A toy robot's rigid legs slide 8 mm each way, fore and aft. Yours is the front half of the right one, ankle to hip.

Datum: foot's middle, seam to the back half, floor. From the inner side comes a driven arm, 4 mm thick on the seam, 128.5 to 146.5 high, ending 13.5 outboard, with 2.9 mm holes at 133 high and, 9 outboard, at 142. The pelvis wall is 11.5 inboard at 148 high and 13 at 130; fingers must stay out of its slot, which reaches 11.3 ahead. Above the slot the pelvis flares out over the leg, hollowed to a radius of 18.8 round a point 5.5 outboard and 140 high.

The foot's top, 38 high, has a hole 22 ahead, reached from below. The back half has a screw hole 80 high, with a seat for a spigot at the seam, 4.6 wide and 1.2 deep. A knee pad with 3 mm pegs, 5.5 outboard at 90 and 104 high, wants a hollow. An oval disc, 56 x 46, sits outboard at 62 high, with 3 mm pegs in the seam, 10 above and 10 below its centre. Tests pull the foot with 67 N, 18 up. 50,000 a year.

The worst pull is fore or aft: 67 N × 119 mm twists the leg on its arm by 8.0 N m. Two bosses clamp the arm with long screws from behind. The inner wall's slot clears the arm by only 0.1 mm, so the wall backs it too. This joint needs a pull test.

The shell is ABS, moulded with 1.6 mm walls and parted at the seam. A flat cheek on the inner side reaches 18 mm ahead and stands 1.1 mm off the pelvis at its top, about 3 mm near its lower end. At the end of the stroke it leaves 1.3 mm of the slot bare, too little for a finger.

The knee's hollow comes to about 15 mm from the seam at the pegs and faces 13 degrees outward, with two 3.1 mm peg holes; a guard 1 mm proud frames it below. An oval stump carries the disc. The pilot hole for the foot's screw lies across the mould's pull and needs a slide.

The part in CadQuery (millimetres):

```python
"""Leg front right."""

import math
import cadquery as cq

WALL = 1.6
DRAFT = 1.5  # of the skins
RIB_DRAFT = 0.75  # of bosses, ribs and end walls
PIN_DRAFT = 0.6  # of pilot holes and journals
CORNER_R = WALL / 2
REACH = 45  # further than any skin stands from its parting
SLIP = 0.2
CEMENT = 0.05
LEAD_IN = 0.3
PILOT_D, PILOT_DEPTH = 2.1, 22
BOSS_D = 5.4
SPIGOT_D, SPIGOT_H = 4.4, 1.2
TANG = 4  # thickness of whatever two bosses clamp between them
PEG_D = 3
ANKLE_Z = 38
LEG_ROWS = [(ANKLE_Z, -14, 15, 27, 26, 0.92, 0.75), (58, -15, 18, 32, 28, 0.9, 0.7), (78, -14, 20, 33, 26, 0.8, 0.74), (98, -12, 21, 29, 24, 0.75, 0.78), (116, -11, 21, 27, 23, 0.72, 0.78), (134, -11, 22, 28, 23, 0.72, 0.74), (158, -11, 22, 27, 22, 0.72, 0.7)]
LEG_ENDS = (1, "flat"), (24, "dome")
SHIN_ROWS = [(ANKLE_Z + 0.5, -18, 10, 19, 20, 0.7), (62, -21, 10, 26, 26, 0.72), (84, -18, 10, 24, 24, 0.7), (112, -12, 10, 20, 20, 0.7)]
SHIN_ENDS = (1, "flat"), (20, "dome")
SHIN_GUARD, GUARD_PROUD = [(-9.5, 40, 2), (7, 40, 2), (12, 68, 30), (19, 84, 20), (19.5, 98), (-10, 98), (-8.5, 78, 40)], 1  # it frames the knee pad
KNEE_SCOOP = [(-40, 126), (-24, 121, 20), (-10, 96, 16), (-28, 73, 14), (-44, 70)]  # y, z
KNEE_PEGS = [(5.5, 90), (5.5, 104)]
KNEE_SPLAY = 13
DISC_X = 21
DISC_Z = 62
DISC_W = 56
DISC_H = 46
DISC_LEAN = 7
DISC_PEG_PITCH = 20
LEG_SCREWS = [(0, 80)]
HIP_SCREWS = [(0, 133), (9, 142)]
HIP_CHEEK, HIP_CHEEK_Y = [(-10.4, 126, 3), (4, 126, 3), (4, 148.5, 3), (-10.4, 148.5, 3)], 18  # keeps fingers from the slider's slot all through the stroke
ANKLE_SCREW_Y = 22
SLIDER_ARM_Z = (128.5, 146.5)
UPRIGHT = cq.Plane(origin=(0, 0, 0), xDir=(0, 0, 1), normal=(0, 1, 0))  # rows run up z, lie across x and are pulled along y


def slope(degrees):
    return math.tan(math.radians(degrees))


def between(rows, x):
    """The row at x, on smooth curves through the given rows."""
    k = max(0, min(len(rows) - 2, sum(r[0] <= x for r in rows) - 1))
    before, a, b, after = rows[max(k - 1, 0)], rows[k], rows[k + 1], rows[min(k + 2, len(rows) - 1)]
    h = b[0] - a[0]
    t = (x - a[0]) / h
    return [(1 + 2 * t) * (1 - t) ** 2 * p + t * t * (3 - 2 * t) * q + t * (1 - t) * h * ((1 - t) * (q - o) / (b[0] - before[0]) - t * (r - p) / (after[0] - a[0])) for o, p, q, r in zip(before, a, b, after)]


def stations(rows, wall, ends, count):
    """Rows at even steps along the outline, closed at the ends and moved in by the wall."""
    first, last = (r[0] + way * wall for r, way in zip((rows[0], rows[-1]), (1, -1)))
    fine = []
    for k in range(301):
        x = first + (last - first) * (1 - math.cos(k * math.pi / 300)) / 2
        row, on = between(rows, x), between(rows, x + 0.01)
        y0, y1, high = (row[i] + way * wall * math.hypot(1, (on[i] - row[i]) * 100) for i, way in ((1, 1), (2, -1), (3, -1)))
        y, wide = (y0 + y1) / 2, (y1 - y0) / 2
        for end, inside in zip(ends, (x - first, last - x)):
            depth = end[0] - wall
            if inside < depth:
                f = math.sqrt(1 - (1 - inside / depth) ** 2 * (0.98 if end[1] == "dome" else 0.9))
                wide, high = (wide * f, high * f) if end[1] == "dome" else (wide - depth * (1 - f), high - depth * (1 - f))
        fine.append((x, y, wide, high, row[4]))
    run = [0]
    for a, b in zip(fine, fine[1:]):
        run.append(run[-1] + math.hypot(b[0] - a[0], max(abs(b[2] - a[2]), abs(b[3] - a[3]))))
    return [between([(s, *r) for s, r in zip(run, fine)], run[-1] * k / (count - 1))[1:] for k in range(count)]


def half(rows, ends, wall=0.0, at=UPRIGHT, count=18):
    """A smooth, drafted half body through rows, in front of the parting. An end is (depth, "dome") or (edge radius, "flat").
    With wall: the room inside it, which runs a little past the parting."""
    rows = stations([(*r[:4], r[5]) for r in rows], wall, ends, count)
    sections = []
    for k, (x, y, wide, high, full) in enumerate(rows):
        a, b, part = rows[max(k - 1, 0)], rows[min(k + 1, count - 1)], (x - rows[0][0]) / (rows[-1][0] - rows[0][0])
        steep = min(math.hypot(1, (abs(b[1] - a[1]) + abs(b[2] - a[2])) / (b[0] - a[0])), 3)
        top, tilt = wide - slope(DRAFT) * steep * high, slope(RIB_DRAFT) * (1 - 2 * part)
        quarter = [(wide, -0.5 * bool(wall)), (wide + (top - wide) * full, high * full), (top * full * 0.98, high)]
        poles = [at.toWorldCoords((x + tilt * h, y + w, -h)) for w, h in quarter + [(-w, h) for w, h in quarter[::-1]]]
        arch = cq.Edge.makeSpline(
            [poles[0], (poles[2] + poles[3]) * 0.5, poles[5]],
            tangents=[(poles[1] - poles[0]) * 3, (poles[3] - poles[2]) * 1.5, (poles[5] - poles[4]) * 3],
            parameters=[0.0, 1.0, 2.0],
            scale=False,
        )
        sections.append(cq.Wire.assembleEdges([arch, cq.Edge.makeLine(poles[-1], poles[0])]))
    return cq.Workplane(obj=cq.Solid.makeLoft(sections))


def outline(sheet, corners, inset=0.0):
    """A closed outline from its corners (x, y) or (x, y, radius); a radius gives way where the sides are too short for it."""
    if sum(a[0] * b[1] - a[1] * b[0] for a, b in zip(corners, [*corners[1:], corners[0]])) < 0:
        corners = corners[::-1]
    points, turns = [cq.Vector(*c[:2]) for c in corners], []
    for k, (corner, at) in enumerate(zip(corners, points)):
        back, on = points[k - 1] - at, points[(k + 1) % len(points)] - at
        angle = back.getAngle(on) / 2
        if len(corner) == 3 and angle < 1.565:
            run = min(corner[2] / math.tan(angle), *(side.Length * (0.49 if len(corners[(k + way) % len(points)]) == 3 else 0.9) for side, way in ((back, -1), (on, 1))))
            back, on = back.normalized(), on.normalized()
            turns.append((at + back * run, at + (back + on).normalized() * (run * (1 - math.sin(angle)) / math.cos(angle)), at + on * run))
        elif angle < 1.5707:
            turns.append((at,))
    sheet = sheet.moveTo(turns[-1][-1].x, turns[-1][-1].y)
    for turn in turns:
        sheet = sheet.lineTo(turn[0].x, turn[0].y)
        if turn[1:]:
            sheet = sheet.threePointArc((turn[1].x, turn[1].y), (turn[2].x, turn[2].y))
    sheet = sheet.close()
    return sheet.offset2D(-inset, "intersection") if inset else sheet


def rod(start, end, d, draft):
    """A round body that has the diameter d at start and grows by its draft toward end."""
    way = cq.Vector(*end) - cq.Vector(*start)
    return cq.Workplane(obj=cq.Solid.makeCone(d / 2, d / 2 + way.Length * slope(draft), way.Length, cq.Vector(*start), way))


def depth_of(skin, x, z):
    """How far a skin stands from the parting at x, z."""
    line = cq.Edge.makeLine(cq.Vector(x, 0, z), cq.Vector(x, -REACH, z))
    return -line.intersect(skin.val()).BoundingBox().ymin


def pilot_hole(skin, x, z, y):
    """Cored from y to near the skin."""
    return rod((x, y, z), (x, -min(depth_of(skin, x, z) - 2 * WALL, PILOT_DEPTH), z), PILOT_D, -PIN_DRAFT)


DISC_FRAME = cq.Plane(origin=(DISC_X, 0, DISC_Z), xDir=(0, 1, 0), normal=(1, 0, -slope(DISC_LEAN)))


def knee_scoop(wall=0.0):
    """The hollow in the leg's front that the knee pad lies in."""
    x = KNEE_PEGS[0][0]
    return outline(cq.Workplane("YZ"), KNEE_SCOOP, -wall).extrude(30, both=True).rotate((x, -20, 0), (x, -20, 1), KNEE_SPLAY)


def disc_seat(wall=0.0):
    """The oval stump on the leg's outer side that carries the disc."""
    rows = [(x, shrink - DISC_H / 2, DISC_H / 2 - shrink, DISC_W / 2 - shrink, DISC_W / 2 - shrink, 0.55) for x, shrink in ((-18, 4), (0, 0.5))]
    seat = half(rows, ((1, "flat"), (1, "flat")), wall, cq.Plane(origin=DISC_FRAME.origin, xDir=DISC_FRAME.zDir, normal=(0, 1, 0)), 4)
    return seat.faces(">X").edges("<Y").fillet(CORNER_R) if wall else seat


def leg_lobe(rows, ends, wall, count):
    """Thigh or shin, with the knee's hollow in front. The room inside it is rounded there and at the ankle."""
    lobe = half(rows, ends, wall, count=count)
    if not wall:
        return lobe.cut(knee_scoop())
    lobe = lobe.faces("<Z").edges("<Y").fillet(CORNER_R).cut(knee_scoop(wall))
    # the rim of the hollow
    return lobe.edges("not %LINE").filter(lambda e: e.Center().y < -5 and 60 < e.Center().z < 130).fillet(CORNER_R)


def leg_skin(wall=0.0):
    """Thigh and shin, with the disc's seat and the hip's cheek. With wall: the room inside."""
    past = 0.5 * bool(wall)
    cheek = outline(cq.Workplane("XZ", origin=(0, past, 0)), HIP_CHEEK, wall).extrude(HIP_CHEEK_Y - wall + past, taper=RIB_DRAFT)
    skin = (
        leg_lobe(LEG_ROWS, LEG_ENDS, wall, 22)
        .union(leg_lobe(SHIN_ROWS, SHIN_ENDS, wall, 14))
        .union(disc_seat(wall))
        .union(cheek)
    )
    if not wall:
        frame = outline(cq.Workplane("XZ", origin=(0, -10, 0)), SHIN_GUARD).extrude(REACH - 10, taper=DRAFT)
        guard = half(LEG_ROWS, LEG_ENDS, -GUARD_PROUD, count=22).intersect(frame).cut(knee_scoop())
        skin = skin.union(guard)
    return skin


def make_leg_front_left():
    room = leg_skin(WALL)
    for x, z in LEG_SCREWS:
        room = room.cut(rod((x, 1, z), (x, -REACH, z), BOSS_D, RIB_DRAFT))
    for x, z in HIP_SCREWS:
        room = room.cut(rod((x, -TANG / 2, z), (x, -REACH, z), BOSS_D, RIB_DRAFT))
    near = ANKLE_SCREW_Y - BOSS_D / 2
    grow = (REACH - near) * slope(RIB_DRAFT)
    ankle = (  # takes a screw from inside the foot
        cq.Workplane("XY", origin=(0, near, ANKLE_Z))
        .wedge(BOSS_D, REACH - near, 8.5, -grow, -grow, BOSS_D + grow, 8.5 + grow, centered=(True, False, False))
        .rotate((0, 0, 0), (0, 0, 1), 180)
    )
    room = room.cut(ankle)

    skin = leg_skin()
    leg = skin.cut(room)

    # For the slider's arm and the disc's pegs.
    slot = cq.Workplane("XY", origin=(-14, -TANG / 2 - 0.1, SLIDER_ARM_Z[0] - SLIP)).box(
        9, TANG / 2 + 1.1, SLIDER_ARM_Z[1] - SLIDER_ARM_Z[0] + 2 * SLIP, centered=False
    )
    disc_pegs = (
        cq.Workplane(DISC_FRAME)
        .workplane(offset=-4)
        .pushPoints([(0, DISC_PEG_PITCH / 2), (0, -DISC_PEG_PITCH / 2)])
        .circle(PEG_D / 2 + CEMENT)
        .extrude(6)
    )
    leg = leg.cut(slot).cut(disc_pegs)

    # The front bosses reach into the rear ones and locate the halves.
    spigots = (
        cq.Workplane("XZ", origin=(0, -1, 0))
        .pushPoints(LEG_SCREWS)
        .circle(SPIGOT_D / 2)
        .extrude(-(SPIGOT_H + 1))
        .faces(">Y")
        .chamfer(LEAD_IN)
    )
    knee_pegs = cq.Workplane("XZ", origin=(0, -5, 0)).pushPoints(KNEE_PEGS).circle(PEG_D / 2 + CEMENT).extrude(REACH - 5)
    leg = leg.union(spigots).cut(knee_pegs)

    for x, z in LEG_SCREWS:
        leg = leg.cut(pilot_hole(skin, x, z, SPIGOT_H))
    for x, z in HIP_SCREWS:
        leg = leg.cut(pilot_hole(skin, x, z, 0))
    return leg.cut(rod((0, -ANKLE_SCREW_Y, ANKLE_Z), (0, -ANKLE_SCREW_Y, ANKLE_Z + 7), PILOT_D, -PIN_DRAFT))


piece = make_leg_front_left()

result = piece.mirror("YZ")
```
